Contact that grips one end of a blade fuse in a 630 A switch.

- Datum: the face of the copper bar that it stands on, and its bolt's axis.
- Bar: M8 bolt; two pegs, 5 mm wide and 1.5 mm high, 12 mm either side along the blade.
- Nut: 20 x 34 x 6 mm on a 2 mm washer, inside the jaw, which must keep it from turning.
- Blade: 6 mm thick, from 21 to 53 mm above the bar, ending 15.5 mm beyond the bolt. It swings in from the front.
- Gap at rest: 3 to 5 mm.
- A separate steel clip presses each side with 190 N, 40 mm above the bar and 8.5 mm beyond the bolt. It must be located 2.5 mm beyond the bolt.
- The same jaw serves both ends of the fuse, whose body swings past it; from 32 mm above the bar, stay 7 mm clear of the body. At the upper end it passes 19.8 mm before the bolt. At the lower end its end face turns, 77.5 mm away, about an axis 55.5 mm beyond the bolt and 29 mm above the bar.
- Up to +55 °C around the switch. 72,000 a year.

Since a steel clip supplies the force, the jaw can be half-hard copper ETP, chosen for conduction. Silver keeps the sliding contact clean.

It is a U of 2.5 mm sheet, 36 mm wide, made in a progressive die with inner radii of one thickness. The legs start 23 mm apart inside, so the 20 mm nut cannot turn. Above it they close to a 4.8 mm gap, and the tips flare to about 9 mm to catch the blade. This is the jaw with its clip on. The die must form each leg 0.9° more open, with the leaves 6 mm apart, so that the clip alone presses them on the blade. Closing each leg by 0.6 mm takes about 120 N, which bends it at the foot with 120 x 39 / (36 x 2.5² / 6) = 125 MPa. Soft copper would stay bent; half-hard springs back.

From the knees upwards the leaves are cut back by 5 mm. This leaves 19.8 - 13 = 6.8 mm to the swinging fuse at its upper end, while the feet keep their full width on the bar. At the lower end the tips' corners, 52.4 mm above the bar, lie √(68.5² + 23.4²) = 72.4 mm from the fuse's axis of swing, which leaves 77.5 - 72.4 = 5.1 mm. The jaw as drawn thus misses the 7 mm by 1.9 mm. Before it is made, the leaves must be cut back by 7.5 mm, which leaves 7.5 mm there; the clip's pegs stay 2.5 mm beyond the bolt.

The price is a section of 2 x 31 x 2.5 = 155 mm² under the contact, or 4.1 A/mm², over a short length. With the deeper cut it is 2 x 28.5 x 2.5 = 143 mm², or 4.4 A/mm².

Two 5.2 mm holes fit the bar's pegs and line the jaw up. Half-sheared pegs on the leaves, 4 mm wide and 0.7 mm high, locate the clip.

CAD program (CadQuery, mm):

```python
"""Jaw, drawn with its clip on.

The origin is on the bolt's axis, 55.5 mm above the face of the bar; z points away from the bar, and the fuse body lies towards -y.
"""

import math
import cadquery as cq

M8_CLEAR = 9
JAW_W = 36
JAW_T = 2.5
JAW_GAP = 4.8
JAW_FOOT = -55.5
JAW_HALF = 14
LEAF_X, LEG_X = (JAW_GAP + JAW_T) / 2, JAW_HALF - JAW_T / 2
JAW_SIDE = [(LEG_X, JAW_FOOT + JAW_T / 2), (LEG_X, -41), (LEAF_X, -24), (LEAF_X, -7), (LEAF_X + 2, -3.8)]
LEAF_BACK, LEAF_TAPER = 5, (8, 2)  # from just under their knees the leaves stand back from the swinging fuse and from fingers
KEY_D = 5
KEY_Y = 12
PEG_D, PEG_H, PEG_Y, PEG_Z = 4, 0.7, LEAF_BACK / 2, -15.5


def both(side):
    """The whole of a symmetric outline, from its right side."""
    return [(-x, y) for x, y in reversed(side)] + list(side)


def keys(y):
    """The two pegs that line up the jaw at y on its bar."""
    return [(0, y - KEY_Y), (0, y + KEY_Y)]


def straights(path, distance, radius):
    """The straight runs to the left of a path, trimmed back for its bends."""
    points = [cq.Vector(*p) for p in path]
    ways = [(b - a).normalized() for a, b in zip(points, points[1:])]
    trims = [0] + [radius * math.tan(u.getAngle(v) / 2) for u, v in zip(ways, ways[1:])] + [0]
    runs = []
    for i, way in enumerate(ways):
        left = cq.Vector(-way.y, way.x) * distance
        start = points[i] + way * trims[i] + left
        end = points[i + 1] - way * trims[i + 1] + left
        runs.append(((start.x, start.y), (end.x, end.y)))
    return runs


def strip(plane, path, thickness, radius, width):
    """Sheet metal bent along its middle line."""
    there = straights(path, thickness / 2, radius + thickness / 2)
    back = straights(path[::-1], thickness / 2, radius + thickness / 2)
    section = cq.Workplane(plane).moveTo(*there[0][0])
    for side, other in ((there, back), (back, there)):
        section = section.lineTo(*side[0][1])
        for start, end in side[1:]:
            section = section.tangentArcPoint(start, relative=False).lineTo(*end)
        section = section.lineTo(*other[0][0])
    return section.close().extrude(width / 2, both=True)


def make_jaw():
    edge, (start, end) = -JAW_W / 2, LEAF_TAPER
    hip, knee = (cq.Vector(x, 0, z) for x, z in JAW_SIDE[1:3])
    slope = knee - hip
    relief = (
        cq.Workplane(cq.Plane(origin=knee, xDir=slope, normal=slope.cross(cq.Vector(0, 1, 0))))
        .polyline([(-start, edge), (JAW_T, edge), (JAW_T, edge + LEAF_BACK), (-end, edge + LEAF_BACK)])
        .close()
        .extrude(2, both=True)
    )
    relief = relief.union(
        cq.Workplane("XY", origin=(0, edge, knee.z)).box(JAW_HALF, LEAF_BACK, -knee.z, centered=False)
    )

    jaw = strip("XZ", both(JAW_SIDE), JAW_T, JAW_T, JAW_W)
    jaw = jaw.cut(relief).cut(relief.mirror("YZ"))

    foot = cq.Workplane("XY", origin=(0, 0, JAW_FOOT))
    jaw = jaw.cut(foot.circle(M8_CLEAR / 2).extrude(JAW_T))
    jaw = jaw.cut(foot.pushPoints(keys(0)).circle((KEY_D + 0.2) / 2).extrude(JAW_T))

    # half-sheared pegs locate the spring
    peg = cq.Workplane("YZ", origin=(0, PEG_Y, PEG_Z)).circle(PEG_D / 2)
    jaw = jaw.union(peg.extrude(JAW_GAP / 2 + JAW_T + PEG_H, both=True))
    peg = cq.Workplane("YZ", origin=(0, PEG_Y, PEG_Z)).circle(PEG_D / 2)
    return jaw.cut(peg.extrude(JAW_GAP / 2 + PEG_H, both=True))


result = make_jaw()
```
